One of two upright walls of a pallet shuttle for −25 °C stores; 600 a year. (Along, up) in mm from mid-length and rail.
- Wheel housings: Ø60 barrels at (±251, 50), (±369, 50), four M6 at 45° on 73 PCD, 4.3 kN each.
- Cross-member blocks: at ±420, M8 at 48, 84 and 8 mm dowels at 32, 100; at 166, M8 at 30, 48. A 24 × 5 tab at (153.5, 38).
- Lift gear case: Ø12 spigots at (−78, 22), (0, 22), (120, 22), (0, 102).
- Access to crank pins at (±57.8, 64.7), (22.3, 58.8); cover screws M4 at (±84, 62).
- Guides at ±462: M6 ±19 at 48, 96; M3 at 30.5, 90.5.
- Sensor brackets: M4 at (±533, 102), (±545, 102).
- Ø14 cable grommets: (±501, 62), and in one of the two walls only (−140, 36).
- Floor at 11: M5 at ±45, ±180, ±480.
- Lifting beam at 113.
- Bumper plates join at ±550, guide-roller arms outside from ±515.
- Air passes, fingers don't.

Nearly everything in the shuttle takes its position from this wall, so it stays flat: 12 mm S355, laser-cut to 1,100 × 101 mm, with the seats and dowel holes finished in one set-up. Twelve millimetres gives M6 threads two diameters and leaves 3.5 mm beside each M5 thread in the lower edge. The top stops at 112, just under the beam.

Paired locators must not fight each other. The lower dowel of each corner block sits in a reamed hole, and the upper one in an upright slot 8.6 long. The gear case works the same way: the spigot at −78 locates it, the one at 120 clocks it in a level slot, and the other two stand free in 12.5 holes.

Windows 30 mm wide let pliers reach the crank pins; the rear one is a slot that spans both of its pin's end positions. Four upright slots, 10 × 34, pass air but are too narrow for a 12 mm test finger. The cable hole at −140 is not: both walls are cut with it, but only one has a cable there, and in the other, left open, it would be 2 mm wider than the finger and let it through to the lift linkage. There a blind grommet shuts it, for a 14 mm hole in a 12 mm wall, in EPDM, which stays supple at −25 °C.

The model, in FreeCAD:

```python
"""Side plate. Lies flat: X is along the shuttle, and Y the height above the rail."""

import FreeCAD as App
import Part
from FreeCAD import Vector
from math import acos, atan2, cos, degrees, dist, radians, sin, tan

LENGTH = 1130
END_Y = LENGTH / 2
SKIRT_Z = 7
WINDOW_Z = 62
BUMPER_FLOOR = 3
BUMPER_SLEEVE = (6.4, 8, 6)
BELLY_T = 4
FLOOR_Z = SKIRT_Z + BELLY_T
PLATE_T = 12
PLATE_TOP = 112
PLATE_END = END_Y + BUMPER_FLOOR - BUMPER_SLEEVE[2] - PLATE_T
AIR_SLOT = (34, 10)
AIR_SLOT_PITCH = 22
PLATE_AIR_AT = (-148, 76)
PLATE_CABLE_Y, PLATE_CABLE_AT, PLATE_CABLE_D = 501, (-140, 36), 14  # in the wall without a cable at PLATE_CABLE_AT, a blind grommet shuts that hole
WEB_T = 5
TAB = (10, 24)
TAB_Z = 38
TAB_PLAY = 0.2
END_WEB_Y = 430
MID_WEB_Y = 151
BLOCK_T = 20
FRAME_DOWEL = (8, 25)
DOWEL_FLOAT = 0.3  # of each pair, the lower dowel locates in a reamed hole, and the upper one clocks in an upright slot with this much room each way
CORNER_DOWEL_ZS = (32, 100)
CORNER_SIDE_ZS = (48, 84)
MID_SIDE_ZS = (30, 48)
CORNER_BLOCK_Y = END_WEB_Y - BLOCK_T / 2
MID_BLOCK_Y = MID_WEB_Y + WEB_T + BLOCK_T / 2
PLATE_SCREW_YS = (-480, -180, -45, 45, 180, 480)
WHEEL_D = 100
PAIR_Y = 310
PAIR_PITCH = 118
AXLE_Z, INNER_Y, OUTER_Y = WHEEL_D / 2, PAIR_Y - PAIR_PITCH / 2, PAIR_Y + PAIR_PITCH / 2
WHEEL_YS = (-OUTER_Y, -INNER_Y, INNER_Y, OUTER_Y)
LEAD = 0.5
SLIP = 0.03
HOUSING_D = 60
HOUSING_PCD = 73
MODULE = 2
CRANK_TEETH = 40
CRANK_Y, CRANK_Z = MODULE * CRANK_TEETH / 2, 62
CASE_PILLARS = [(-78, -40), (0, -40), (120, -40), (0, 40)]
PLATE_SPIGOT = (12, 8)
PILLAR_SLOT, PILLAR_CLEAR = 12.6, 12.5  # one pillar locates the case in a bored seat, one clocks it in a slot, and two stand free
CRANK_R = 18
ROD_L = 214
PULL_ARM = 50
CRANK_WINDOW = 30
CRANK_COVER_PITCH = 168
LINER_SCREW_PITCH = 60
GUIDE_Y = 462
GUIDE_ZS = (12, 109)
GUIDE_SCREW_PITCH = 38
GUIDE_SCREW_ZS = (48, 96)
LINER_SCREW_ZS = [sum(GUIDE_ZS) / 2 + k * LINER_SCREW_PITCH / 2 for k in (-1, 1)]
CORNER_SENSOR_Y = 539
BRACKET_FOOT_Z = 102
BRACKET_FOOT_PITCH = 12
FRONT = Vector(0, -1, 0)
PITCH = {3: 0.5, 4: 0.7, 5: 0.8, 6: 1, 8: 1.25, 10: 1.5}
CLEAR = {3: 3.4, 4: 4.5, 5: 5.5, 6: 6.6, 8: 9, 10: 11}
DRILL_POINT = 140


def polar(radius, angle, about=(0, 0)):
    return about[0] + radius * cos(radians(angle)), about[1] + radius * sin(radians(angle))


def bearing_of(point, about):
    return degrees(atan2(point[1] - about[1], point[0] - about[0]))


def bolt_circle(pcd, about=(0, 0)):
    return [polar(pcd / 2, 45 + 90 * k, about) for k in range(4)]


PIVOT, CRANK = (INNER_Y, AXLE_Z), (CRANK_Y, CRANK_Z)


def pull_angle(reach):
    """Where the lever's pull arm points when its pin is that far from the crank's axis."""
    span = dist(PIVOT, CRANK)
    return bearing_of(CRANK, PIVOT) - degrees(acos((span**2 + PULL_ARM**2 - reach**2) / (2 * span * PULL_ARM)))


PULL_LOW, PULL_HIGH = pull_angle(ROD_L + CRANK_R), pull_angle(ROD_L - CRANK_R)
ROD_PIN = polar(PULL_ARM, PULL_LOW, PIVOT)
CRANK_LOW, CRANK_HIGH = bearing_of(ROD_PIN, CRANK), bearing_of(polar(PULL_ARM, PULL_HIGH, PIVOT), CRANK) + 180
CRANK_PIN = polar(CRANK_R, CRANK_LOW, CRANK)
SWITCHES = [CRANK_PIN, polar(CRANK_R, CRANK_HIGH, CRANK)]


def slot(start, end, width):
    """A slot through the plate, given by the centres of its two round ends."""
    a, b = Vector(*start, -PLATE_T / 2), Vector(*end, -PLATE_T / 2)
    tip = (b - a).normalize() * (width / 2)
    side = Vector(-tip.y, tip.x, 0)
    outline = [
        Part.LineSegment(a - side, b - side),
        Part.Arc(b - side, b + tip, b + side),
        Part.LineSegment(b + side, a + side),
        Part.Arc(a + side, a - tip, a - side),
    ]
    return Part.Face(Part.Wire([piece.toShape() for piece in outline])).extrude(Vector(0, 0, PLATE_T))


def upright_slot(length, width, at):
    reach = (length - width) / 2
    return slot((at[0], at[1] - reach), (at[0], at[1] + reach), width)


def drilled_depth(size, depth):
    return depth + 3 * PITCH[size]


def blind_hole(size, depth, core, bottom, mouth, way):
    """The tapped or reamed length, the drilled hole beyond it, and the drill's point."""
    into = way * -1
    drilled = Part.makeCylinder(core / 2, bottom, mouth, into)
    point = Part.makeCone(core / 2, 0, core / 2 / tan(radians(DRILL_POINT / 2)), mouth + into * bottom, into)
    return Part.makeCylinder(size / 2, depth, mouth, into).multiFuse([drilled, point])


def tapped(size, depth, mouth, way):
    return blind_hole(size, depth, size - PITCH[size], drilled_depth(size, depth), mouth, way)


def lead_in(diameter, mouth, way):
    return Part.makeCone(diameter / 2 + LEAD, diameter / 2, LEAD, mouth, way * -1)


HOUSING_SCREWS = [at for y in WHEEL_YS for at in bolt_circle(HOUSING_PCD, (y, AXLE_Z))]
GUIDE_SCREWS = [(end * GUIDE_Y + k * GUIDE_SCREW_PITCH / 2, z) for end in (-1, 1) for k in (-1, 1) for z in GUIDE_SCREW_ZS]
PILLAR_SCREWS = [(y, CRANK_Z + z) for y, z in CASE_PILLARS]
BRACKET_FEET = [(end * CORNER_SENSOR_Y + k * BRACKET_FOOT_PITCH / 2, BRACKET_FOOT_Z) for end in (-1, 1) for k in (-1, 1)]
PILLAR_SEAT, PILLAR_CLOCK, PILLAR_FREE = PILLAR_SCREWS[0], PILLAR_SCREWS[2], PILLAR_SCREWS[1::2]
BLOCK_SCREWS = [(end * CORNER_BLOCK_Y, z) for end in (-1, 1) for z in CORNER_SIDE_ZS] + [(MID_BLOCK_Y, z) for z in MID_SIDE_ZS]
BLOCK_DOWELS = [(end * CORNER_BLOCK_Y, z) for end in (-1, 1) for z in CORNER_DOWEL_ZS]
PLATE_DOWEL_HOLES, PLATE_DOWEL_SLOTS, DOWEL_SLOT = BLOCK_DOWELS[::2], BLOCK_DOWELS[1::2], (FRAME_DOWEL[0] + 2 * DOWEL_FLOAT, FRAME_DOWEL[0] + SLIP)
LINER_SCREWS = [(end * GUIDE_Y, z) for end in (-1, 1) for z in LINER_SCREW_ZS]
CRANK_COVER_SCREWS = [(k * CRANK_COVER_PITCH / 2, CRANK_Z) for k in (-1, 1)]
TAB_AT = (MID_WEB_Y + WEB_T / 2, TAB_Z)
TAB_SLOT = (TAB[1] + WEB_T + 2 * TAB_PLAY, WEB_T + TAB_PLAY)
PLATE_CABLE_HOLES = [(end * PLATE_CABLE_Y, WINDOW_Z) for end in (-1, 1)] + [PLATE_CABLE_AT]
BELLY_THREAD = 8

plate = Part.makeBox(2 * PLATE_END, PLATE_TOP - FLOOR_Z, PLATE_T, Vector(-PLATE_END, FLOOR_Z, -PLATE_T / 2))

openings = [upright_slot(*AIR_SLOT, (PLATE_AIR_AT[0] + k * AIR_SLOT_PITCH, PLATE_AIR_AT[1])) for k in (-1.5, -0.5, 0.5, 1.5)]
openings.append(upright_slot(*TAB_SLOT, TAB_AT))
clock_reach = (PILLAR_SLOT - PLATE_SPIGOT[0]) / 2
openings.append(slot((PILLAR_CLOCK[0] - clock_reach, PILLAR_CLOCK[1]), (PILLAR_CLOCK[0] + clock_reach, PILLAR_CLOCK[1]), PLATE_SPIGOT[0]))
openings += [upright_slot(*DOWEL_SLOT, at) for at in PLATE_DOWEL_SLOTS]
openings.append(slot(*SWITCHES, CRANK_WINDOW))
for places, diameter in (
    ([(y, AXLE_Z) for y in WHEEL_YS], HOUSING_D), (HOUSING_SCREWS, 6), (BLOCK_SCREWS, CLEAR[8]), (PLATE_DOWEL_HOLES, FRAME_DOWEL[0]), (GUIDE_SCREWS, CLEAR[6]), (LINER_SCREWS, 3),
    ([PILLAR_SEAT], PLATE_SPIGOT[0]), (PILLAR_FREE, PILLAR_CLEAR), ([(-CRANK_PIN[0], CRANK_PIN[1])], CRANK_WINDOW), (BRACKET_FEET + CRANK_COVER_SCREWS, 4), (PLATE_CABLE_HOLES, PLATE_CABLE_D),
):
    openings += [Part.makeCylinder(diameter / 2, PLATE_T, Vector(*at, -PLATE_T / 2)) for at in places]
plate = plate.cut(openings)

housing_rims = [e for e in plate.Edges if isinstance(e.Curve, Part.Circle) and abs(e.Curve.Radius - HOUSING_D / 2) < 0.01]
plate = plate.makeChamfer(LEAD, housing_rims)

plate = plate.cut([lead_in(PLATE_SPIGOT[0], Vector(*at, k * PLATE_T / 2), Vector(0, 0, k)) for at in (PILLAR_SEAT, PILLAR_CLOCK) for k in (-1, 1)])
plate = plate.cut([tapped(5, BELLY_THREAD, Vector(y, FLOOR_Z, 0), FRONT) for y in PLATE_SCREW_YS])

result = plate.removeSplitter()
Part.show(result)
```
